At a survey boat's bow a sonar slides up and down on a fixed upright. This is the upright; six a year. Heights are from the foot of the bearing strips, depths from its rear face.

- Two acetal strips, 340 mm high, 54 deep and 10 thick, face each other with their backs 82 mm apart. Five M6 bolts hold each, from 30 mm up at 70 mm pitch, 22 mm deep.
- A mounting plate is welded behind, from 5 to 255 mm. An actuator's plate, 84 mm wide, is welded behind from 517 to 609 mm.
- A stay each side: two M6 screws at 427 and 475 mm, 30 deep.
- A 28 mm antenna post stands in front, with M6 U-bolts at 435 and 500 mm, legs 34 apart, and an M8 bolt at 375 mm.
- Grounding from ahead pulls each strip forward with 2 kN.
- Salt spray.

Everything here is fixed to one of three faces: two that hold the strips and one behind. That is a channel, open toward the bow, and a stock section needs only sawing and drilling.

I take 6061-T6, 90 x 60 x 4 mm. Inside it is 82 mm wide, as the strips ask. The strips end 58 mm from the rear face, so 60 mm legs back them fully. The forward pull acts in the plane of each leg. If one M6 bolt took all 2 kN, it would bear on the 4 mm wall with 83 MPa, which the alloy stands.

The length is 617 mm, from 5 mm below the strips to just above the actuator's plate, so both welded plates are backed over their full height. Strip and stay holes go straight through both legs in one pass. The 4 mm legs are weak against a sideways blow, which the brief doesn't include.

CAD program (FreeCAD, mm):

```python
"""Guide. Its back on y = 0, open toward the bow; z points up, and the foot of the strips is at z = 735."""

import FreeCAD as App
import Part
from FreeCAD import Vector

SIDES = (-1, 1)  # starboard, port
FORE = Vector(0, -1, 0)
CLEAR = {3: 3.4, 4: 4.5, 5: 5.5, 6: 6.6, 8: 9, 10: 11}  # clearance holes
GUIDE_W, GUIDE_D, GUIDE_WALL, GUIDE_Z = 90, 60, 4, (730, 1347)
STRIP_Z = 735
STRIP_BACK = GUIDE_WALL
STRIP_SCREWS, STRIP_SCREW_BACK = [30 + 70 * k for k in range(5)], 18
POST_D = 28
POST_U_Z = (1170, 1235)
POST_BOLT_Z = 1110
STAY_AHEAD = 30
STAY_Z = 1186
STAY_SCREWS = (-24, 24)


def bore(piece, at, along, d, depth):
    """Takes a round hole out of the piece in hand."""
    return piece.cut(Part.makeCylinder(d / 2, depth, Vector(*at), along))


POST_U_HOLES = [(side * (POST_D + 6) / 2, z) for z in POST_U_Z for side in SIDES]
GUIDE_LEG = [(GUIDE_W / 2, 0), (GUIDE_W / 2, -GUIDE_D), (GUIDE_W / 2 - GUIDE_WALL, -GUIDE_D), (GUIDE_W / 2 - GUIDE_WALL, -GUIDE_WALL)]
GUIDE_SECTION = GUIDE_LEG + [(-x, y) for x, y in GUIDE_LEG[::-1]]

outline = [Vector(x, y, GUIDE_Z[0]) for x, y in GUIDE_SECTION]
section = Part.Face(Part.makePolygon(outline + outline[:1]))
guide = section.extrude(Vector(0, 0, GUIDE_Z[1] - GUIDE_Z[0]))
for z in STRIP_SCREWS:
    guide = bore(guide, (-GUIDE_W, -STRIP_BACK - STRIP_SCREW_BACK, STRIP_Z + z), Vector(1, 0, 0), CLEAR[6], 2 * GUIDE_W)
for z in STAY_SCREWS:
    guide = bore(guide, (-GUIDE_W, -STAY_AHEAD, STAY_Z + z), Vector(1, 0, 0), CLEAR[6], 2 * GUIDE_W)
for x, z in POST_U_HOLES:
    guide = bore(guide, (x, 0, z), FORE, CLEAR[6], GUIDE_WALL)
guide = bore(guide, (0, 0, POST_BOLT_Z), FORE, CLEAR[8], GUIDE_WALL)

result = guide
Part.show(result)
```
